This shell forms the visible top of a toy quadcopter's body and four diagonal arms, and meets a lower shell at a flat seam. From the body's centre at the seam, each arm is 42 mm wide at 29 mm, 24 at 53 and 15 at 88, and ends in a pod of radius 12 round the rotor axis, at 111.7, and radius 9 round the motor, 10.5 inboard. It is drawn down from below at 46 mm on each arm, and at two points 1.5 mm inboard of each rotor axis and 8 mm to either side, where a drive plate flush with the seam pushes up with 0.52 N in all. A 6.8 mm bearing tube ends 8.5 mm up, under a 15 mm rotor cap; the motor's back stands at 3 mm, and an 11 mm lamp flange lies at 79. Wiring reaches 11 mm up at the centre. Along the arms, rib tips on the lower shell stand 1.2 mm above the seam, just inside this shell's wall, and locate it. Motors need air. The maker's presses fill no stiff wall under 0.9 mm; 100,000 are needed yearly.

The shell is one ABS moulding with a 0.9 mm wall, the thinnest that fills, since this large skin sets much of the flying mass. It rises to 16 mm at the centre, clear of the wiring, and to 8.5 mm at the pods, level with the bearing tubes.

Bosses 3.4 mm across run down to the seam at all twelve pull-down points, cored for tapping screws from below, so no screw shows on top. The eight in the pods also press on the drive plates and take the lift; short ribs tie them toward the pod walls.

One rib in each pod stops 0.2 mm above the motor's back, so the motor can't leave its seat. Two more end at the seam over each lamp flange and hold it down. A 7.3 mm hole clears each bearing tube, and nine 2 mm air holes round it hide under the rotor cap. The sprue enters from inside, under the crown, where its stub stays out of sight.

The model, in CadQuery:

```python
"""Upper shell."""

import cadquery as cq
from math import cos, exp, hypot, pi, radians, sin, sqrt, tan

ROTOR_PITCH = 158
ARM = ROTOR_PITCH / sqrt(2)
WAIST = 70
FLARE = 1.2  # how much fuller than a hyperbola the arm's edge runs
STATIONS = (26.5, 28.5, 31, 34, 38, 43, 49, 56, 64, 73, 82, 91, 100)
BACK = (16, 6.6)  # height of the body at the centre, and of the arms as they run into the taller pods
DOME_SPREAD = 48
WALL, RIB = 0.9, 1
DRAFT = 0.7  # on ribs and bosses
POD_R, POD_TAIL_R, POD_CROWN = 12, 9, 4.2
POD_TOP = 8.5
POD_DRAFT = 2
SHELL_SCREW_AT = 46
POD_SCREWS = ((-1.5, 8), (-1.5, -8))  # from the rotor axis
STUB_D = 2.8  # what stays of the sprue under the crown
VENT_AT, VENT_D, VENT_ANGLES = 5.9, 2, (0, 32, -32, 64, -64, 126, -126, 156, -156)  # under the hub cap
SCREW = dict(pilot=1.35, boss=3.4)
MODULE = 0.3
GEAR_TEETH = 60
PINION_TEETH = 10
CENTRES = MODULE * (GEAR_TEETH + PINION_TEETH) / 2
MOTOR_D = 8.5
MOTOR_L = 16
MOTOR_FACE = -13
TUBE_D = 6.8
ROTORS = (45, 135, 225, 315)  # rear left, rear right, front right, front left
LENS_AT = 79
LENS_L = 9


def lean(height, angle=DRAFT):
    return abs(height) * tan(radians(angle))


def post(d, root, tip, draft=DRAFT):
    """A round boss or core pin, d across at its tip."""
    return cq.Solid.makeCone(
        d / 2 + lean(tip - root, draft), d / 2, abs(tip - root),
        cq.Vector(0, 0, root), cq.Vector(0, 0, 1 if tip > root else -1),
    )


def pin(d, start, end):
    return cq.Solid.makeCylinder(d / 2, end - start, cq.Vector(0, 0, start))


def pilot(size, mouth, bottom):
    """A cored hole for a tapping screw."""
    return post(size["pilot"] - lean(bottom - mouth), mouth, bottom)


def rib(width, length, root, tip):
    """A drafted block hanging from root, width x length at its tip."""
    more = lean(tip - root)
    return (
        cq.Workplane(cq.Plane((0, 0, root), (1, 0, 0), (0, 0, -1)))
        .rect(width + 2 * more, length + 2 * more)
        .extrude(root - tip, taper=DRAFT)
        .val()
    )


def arms(station, across=0):
    """A place on each arm, with x pointing outward."""
    return [cq.Location((0, 0, 0), (0, 0, 1), angle) * cq.Location((station, across, 0)) for angle in ROTORS]


def placed(shape, places):
    return cq.Workplane("XY").pushPoints(places).eachpoint(lambda place: shape.moved(place))


def half_width(station):
    width = WAIST**2 / 8 / station
    for _ in range(6):
        width = (WAIST**2 / 8 + FLARE * (hypot(station, width) - WAIST / 2)) / station
    return width


def arm_section(station, heights, inset):
    """The skin from the arm's ridge to its edge, square to that edge: an ellipse at the pod, fuller toward the waist."""
    width = half_width(station) if station else WAIST / sqrt(8)
    station = station or width
    ridge = cq.Vector(station - width**2 / station * (station < STATIONS[-1]), 0, 0)
    across = cq.Vector(station, width, 0) - ridge
    across = across - across.normalized() * inset
    edge = ridge + across

    def point(angle):
        p = ridge + across * sin(angle)
        high = heights[1] + (heights[0] - heights[1]) * exp(-((p.Length / DOME_SPREAD) ** 2)) - inset
        return cq.Vector(p.x, p.y, high * sqrt(max(1 - (p.x * p.y / (edge.x * edge.y)) ** 2, 0)))

    angles, step = [k * pi / 16 for k in range(9)], 0.002
    ways = [
        (point(step) - point(0)) * (1 / step),
        (edge - point(pi / 2 - step)) * (1 / step) + across.normalized() * 0.15,
    ]
    points = [point(angle) for angle in angles[:-1]] + [edge]
    return cq.Edge.makeSpline(points, tangents=ways, parameters=angles, scale=False)


def wing(heights, inset=0.0):
    """Body and arms above the seam: one lofted eighth, mirrored and patterned."""
    sections = [arm_section(s, heights, inset) for s in (0, *STATIONS)]
    loft = cq.Solid.makeLoft([cq.Wire.assembleEdges([s]) for s in sections])
    skin = cq.Workplane(obj=loft).faces("%BSPLINE").val()
    rim = min(skin.Edges(), key=lambda e: abs(e.positionAt(0.5).z))
    tip = sections[-1]
    corner = tip.endPoint()
    chord = cq.Edge.makeLine(corner, cq.Vector(corner.x, -corner.y, 0))
    end = cq.Face.makeFromWires(cq.Wire.assembleEdges([tip, tip.mirror("XZ"), chord]))

    def patterned(shapes):
        return [s.rotate(cq.Vector(0, 0, 0), cq.Vector(0, 0, 1), angle) for angle in ROTORS for s in shapes]

    faces = patterned([skin, skin.mirror("XZ"), end])
    outline = patterned([rim, chord, rim.mirror("XZ")])
    seam = cq.Face.makeFromWires(cq.Wire.assembleEdges(outline))
    return cq.Workplane(obj=cq.Solid.makeSolid(cq.Shell.makeShell([*faces, seam])))


def teardrop(inset):
    """A pod in plan: round the rotor shaft and round the motor."""
    big, small, slope = POD_R - inset, POD_TAIL_R - inset, (POD_R - POD_TAIL_R) / CENTRES
    u, v = -slope, sqrt(1 - slope**2)
    return (
        cq.Workplane("XY")
        .moveTo(big * u, -big * v)
        .threePointArc((big, 0), (big * u, big * v))
        .lineTo(small * u - CENTRES, small * v)
        .threePointArc((-small - CENTRES, 0), (small * u - CENTRES, -small * v))
        .close()
    )


def pod(height, inset, edge):
    return (
        teardrop(inset)
        .extrude(height - inset, taper=POD_DRAFT)
        .faces(">Z")
        .edges()
        .fillet(edge - inset)
        .val()
    )


room = wing(BACK, WALL).union(placed(pod(POD_TOP, WALL, POD_CROWN), arms(ARM)))
for x, y in POD_SCREWS:
    room = room.cut(placed(post(SCREW["boss"], POD_TOP, 0), arms(ARM + x, y)))
    room = room.cut(placed(rib(RIB, 3, POD_TOP, 1), arms(ARM + x, y * 1.3)))
room = (
    room
    # keeps the motor in its seat
    .cut(placed(rib(1.6, RIB, POD_TOP, MOTOR_FACE + MOTOR_L + 0.2), arms(ARM + MOTOR_D / 2 - CENTRES - 0.5)))
    .cut(placed(post(SCREW["boss"], BACK[0], 0), arms(SHELL_SCREW_AT)))
    # these hold the lens down
    .cut(placed(rib(RIB, 3, POD_TOP + 1, 0), arms(LENS_AT - LENS_L / 2) + arms(LENS_AT + LENS_L / 2)))
    .cut(cq.Workplane(obj=post(STUB_D, BACK[0], 0, 1)))
)

vents = [
    place
    for angle in VENT_ANGLES
    for place in arms(ARM + VENT_AT * cos(radians(angle)), VENT_AT * sin(radians(angle)))
]
pod_screws = [place for x, y in POD_SCREWS for place in arms(ARM + x, y)]
shell = (
    wing(BACK)
    .union(placed(pod(POD_TOP, 0, POD_CROWN), arms(ARM)))
    .cut(room)
    .cut(placed(pin(TUBE_D + 0.5, POD_TOP - 2, POD_TOP + 1), arms(ARM)))
    .cut(placed(pin(VENT_D, POD_TOP - 2, POD_TOP + 1), vents))
    .cut(placed(pilot(SCREW, 0, 6), pod_screws))
    .cut(placed(pilot(SCREW, 0, 9), arms(SHELL_SCREW_AT)))
)

result = shell
```
